In each of a robot's four legs, the upper end of the shank is a flat aluminium leaf spring, 106 mm wide and 6 mm thick (8 mm in the rear legs), that lies on a bridge of the knee's fork. Four M3 button screws go through the leaf into the bridge. They sit on a rectangle of 30 mm along the leaf and 80 mm across, and the leaf ends 20 mm beyond the rectangle's middle.

I don't want the screw heads to bear on the leaf. It is painted, it bends at every step, and damage under a head is where it would crack. Design what goes between. Each screw is tightened to about 2 kN, and the knee's peak torque of 66 N m tries to peel the leaf off the bridge. The leaf's free face is clear for 80 mm from the screws' middle. One per leg.

A button head M3 over a 3.4 mm hole bears on only 16 mm², so 2 kN would press on the paint and the leaf with about 120 MPa. Under 2 mm of metal the load spreads to a ring some 9.7 mm across, and the pressure falls to about 31 MPa. One common plate does that for all four screws, and it can't turn with a head and scrub the paint, as a washer can. It doesn't hold the leaf down between the screws: at 2 mm it has only about 1/27 of the bending stiffness of a 6 mm leaf.

The knee's 66 N m over the 30 mm between the rows pulls one row with 2.2 kN, about 1.1 kN a screw. That is less than the 2 kN each is tightened to, and the leaf's own stiffness carries the load across from screw to screw.

It is laser-cut from 2 mm 5052-H32, with no bends. At 40 x 98 mm it ends flush with the leaf's end and stays 4 mm inside each long edge. The corners have a 5 mm radius, and the four holes are 3.4 mm.

CAD program (CadQuery, mm):

```python
"""Clamp plate."""

import cadquery as cq

CLEAR = {2.5: 2.9, 3: 3.4, 4: 4.5, 5: 5.5, 6: 6.6, 8: 9}
ACROSS = 30
LONG_ROW = 80
SPRING_W = 106
SPRING_END = 20
CLAMP_T = 2

plate = (
    cq.Workplane("XY")
    .box(2 * SPRING_END, SPRING_W - 8, CLAMP_T, centered=(True, True, False))
    .edges("|Z")
    .fillet(5)
    .faces(">Z")
    .workplane(origin=(0, 0, CLAMP_T))
    .rarray(ACROSS, LONG_ROW, 2, 2)
    .hole(CLEAR[3])
)

result = plate
```
